A bevel ring gear in a robot's wrist must sit at the right height to mesh with only a little play. A thin spacer under it makes up the difference that is measured on each robot.

- Below: the inner ring of a bearing, 50 mm bore. Its face stands 0.2 mm above the shaft's shoulder, so it alone carries the spacer.
- Above: the gear's flat back, 57 mm across.
- Centre: a 35 mm stem.
- Six M4 screws on a 43 mm circle pass through and clamp with about 6 kN each.
- Thickness: 0.5 mm nominal, adjustable in steps of 0.02 mm.
- The gear passes 60 N·m at peak through the joint.
- In grease.
- One for each robot, 3,000 a year.

Thickness is the only size that does work here, so I take it from rolled stock and don't machine it. Stainless 304 shim stock holds its gauge and doesn't rust on the shelf, where a range of thicknesses waits for the fitter. A laser cuts the outline without the cost of a die, and the edges are then deburred, because a burr would tilt the gear.

The outside is 57 mm, the same as the gear's back. The load passes only through the ring between 50 and 57 mm, about 590 mm². Six screws at 6 kN press it with 61 MPa, which the steel takes without creeping.

The bore is 35.5 mm, free on the stem, and the screw holes are 4.5 mm. They leave 1.5 mm between hole and bore, enough to handle the piece without bending it.

The model, in build123d:

```python
"""J6 shim."""

import math
from collections import namedtuple
from build123d import *

Sheet = namedtuple("Sheet", "thickness corners holes windows flanges", defaults=((), (), ()))


def ring_of(count, diameter, start=0.0, centre=(0, 0)):
    return [polar(diameter / 2, start + 360 * k / count, centre) for k in range(count)]


def polar(radius, angle, centre=(0, 0)):
    return centre[0] + radius * math.cos(math.radians(angle)), centre[1] + radius * math.sin(math.radians(angle))


def oblong(u0, u1, v0, v1, radius=0):
    return [(u0, v0, radius), (u1, v0, radius), (u1, v1, radius), (u0, v1, radius)]


def around(centre, width, height, radius=0):
    return oblong(centre[0] - width / 2, centre[0] + width / 2, centre[1] - height / 2, centre[1] + height / 2, radius)


def disc(d):
    return around((0, 0), d, d, d / 2)


def sized(points, d):
    return [(*at, d) for at in points]


PLAN = Plane.XY
FLANK = Plane.XZ
SHIM = 0.5  # under the ring gear; picked in steps of 0.02 to set its mesh
CLEAR = {3: 3.4, 4: 4.5, 5: 5.5, 6: 6.6, 8: 9, 10: 11, 16: 18}
HEAD_SEAL = (35, 42, 4)
J6_SCREWS = ring_of(6, 43)
J6_ABUTMENT = (57, 1)
J6_SHIM = Sheet(SHIM, disc(J6_ABUTMENT[0]), sized(J6_SCREWS, CLEAR[4]) + [(0, 0, HEAD_SEAL[0] + 0.5)])


def corner_arcs(corners):
    """Start, middle and end of the arc at each corner; one point three times at a sharp one."""
    arcs = []
    for before, (u, v, r), after in zip(corners[-1:] + corners[:-1], corners, corners[1:] + corners[:1]):
        tip = Vector(u, v)
        a, b = (Vector(*before[:2]) - tip).normalized(), (Vector(*after[:2]) - tip).normalized()
        half = math.radians(a.get_angle(b)) / 2
        arcs.append((tip + a * (r / math.tan(half)), tip + (a + b).normalized() * (r / math.sin(half) - r), tip + b * (r / math.tan(half))) if r else (tip, tip, tip))
    return arcs


def shape(corners, plane=PLAN, level=0.0):
    """The sketch of an outline at a level of a plane."""
    arcs = corner_arcs(corners)
    with BuildSketch(plane.offset(level)) as sketch:
        with BuildLine():
            for (start, middle, end), following in zip(arcs, arcs[1:] + arcs[:1]):
                if start != end:
                    ThreePointArc(start, middle, end)
                if end != following[0]:
                    Line(end, following[0])
        make_face()
    return sketch.sketch


def slab(corners, start, end, plane=PLAN, mode=Mode.ADD):
    extrude(shape(corners, plane, start), end - start, dir=plane.z_dir, mode=mode)


def rods(points, d, start, end, plane=PLAN, mode=Mode.ADD):
    with Locations(*[plane.location * Pos(*at, (start + end) / 2) for at in points]):
        Cylinder(d / 2, abs(end - start), mode=mode)


def holes(points, d, start, end, plane=PLAN):
    rods(points, d, start, end, plane, Mode.SUBTRACT)


def bend(sheet, flange):
    """A flange's width, the plane at its root, the axis of its bend, and the plane of its leg."""
    start, end = (Vector(*sheet.corners[k % len(sheet.corners)][:2]) for k in (flange.edge, flange.edge + 1))
    root, centre = Plane(origin=start, x_dir=end - start, z_dir=(0, 0, 1)), sheet.thickness * (2 if flange.angle > 0 else -1)
    leg = Plane(root.location * Pos(0, 0, centre) * Rot(-flange.angle, 0, 0) * Pos(0, 0, -centre))
    return (end - start).length, root, Axis(start + Vector(0, 0, centre), (start - end) * flange.angle), leg


sheet = J6_SHIM

t = sheet.thickness
with BuildPart() as piece:
    slab(sheet.corners, 0, t)
    for window in sheet.windows:
        slab(window, 0, t, mode=Mode.SUBTRACT)
    for d in sorted({hole[2] for hole in sheet.holes}):
        holes([hole[:2] for hole in sheet.holes if hole[2] == d], d, 0, t)
    for flange in sheet.flanges:
        width, root, hinge, leg = bend(sheet, flange)
        revolve(shape(oblong(0, width, 0, t), Plane(root.location * FLANK.location)), hinge, abs(flange.angle))
        slab([(0, -flange.length, 3), (width, -flange.length, 3), (width, 0, 0), (0, 0, 0)], 0, t, leg)
        for along, out, d in flange.holes:
            holes([(along, -out)], d, 0, t, leg)

result = piece.part
```
